At the free end of a robot's track unit the belt turns back round this roller, which runs at about 200 rpm through water and grit, from −10 to 50 °C. The belt is 75 mm wide, with teeth 2.1 mm high and a centre guide 6 mm wide that stands 3.5 mm in from the land between the teeth; it must climb from the roller on to slide plates 33.4 mm above and below the axis, and each of its two runs can pull with 200 N. The roller turns on a fixed 15 mm axle with two 6901 bearings (12 × 24 × 6), whose inner rings sit from 30 to 36 mm either side of the middle, between frames at ±38.5 mm. Yearly need: 60.

No torque passes through this roller, so it needs no teeth: the belt's teeth ride on a smooth face. That makes it a turned piece, and in acetal it is light and can't rust.

At 61 mm across, the face lies 2.9 mm below the slide plates, so the belt climbs on to them. It is 74 mm wide, and falls by 0.4 mm in radius towards each end. A groove 6.6 mm wide and 1.8 mm deep takes the guide with 0.4 mm under its tip, and keeps the belt in line.

Heat decides the bearing seats. Over 30 °C acetal outgrows a 24 mm steel ring by about 0.07 mm, so the seats are bored 0.09 mm under size and still grip at 50 °C. Their floors lie at 29.8 mm, which leaves 0.2 mm of end play a side. Eight 10 mm holes save weight, with 2 mm of wall left round the seats.

The model, in CadQuery:

```python
"""Idler. Smooth and crowned, with a groove for the belt's guide."""

import cadquery as cq

BEARINGS = {686: (6, 13, 5), 6800: (10, 19, 5), 6801: (12, 21, 5), 6901: (12, 24, 6), 6201: (12, 32, 10)}
LEAD_IN = 0.3
PLASTIC_GRIP = 0.09                    # of a bearing seat in acetal, which grows with heat
END_PLAY = 0.2                         # at each of the two bearings
TOOTH_H = 2.1
PULLEY_D = 62.5
PULLEY_W = 74
GUIDE_W, GUIDE_H = 6, 3.5              # the belt's centre guide, from the land between its teeth
GUIDE_WAY, GUIDE_ROOT = GUIDE_W + 0.6, PULLEY_D - 2 * GUIDE_H - 0.8
IDLER_D, IDLER_CROWN, IDLER_BEARING_Y = 61, 0.4, 30
IDLER_ROOT = IDLER_D + 2 * TOOTH_H - PULLEY_D + GUIDE_ROOT
IDLER_HOLES, IDLER_HOLE_D, IDLER_HOLE_CIRCLE = 8, 10, 38


def mirrored(half):
    """An outline from its upper half."""
    return [*half, *[(x, -y) for x, y in half[::-1] if y]]


r, half, seat_r = IDLER_D / 2, PULLEY_W / 2, (BEARINGS[6901][1] - PLASTIC_GRIP) / 2
floor = IDLER_BEARING_Y - END_PLAY
end = [(IDLER_ROOT / 2, GUIDE_WAY / 2), (r, GUIDE_WAY / 2), (r, half / 2), (r - IDLER_CROWN, half), (seat_r + LEAD_IN, half), (seat_r, half - LEAD_IN), (seat_r, floor), (10, floor)]
idler = (
    cq.Workplane("XZ")
    .polyline(mirrored(end))
    .close()
    .revolve(360, (0, 0), (0, 1))
    .faces(">Z")
    .workplane(origin=(0, 0, half))
    .polarArray(IDLER_HOLE_CIRCLE / 2, 0, 360, IDLER_HOLES)
    .hole(IDLER_HOLE_D)
)

result = idler
```
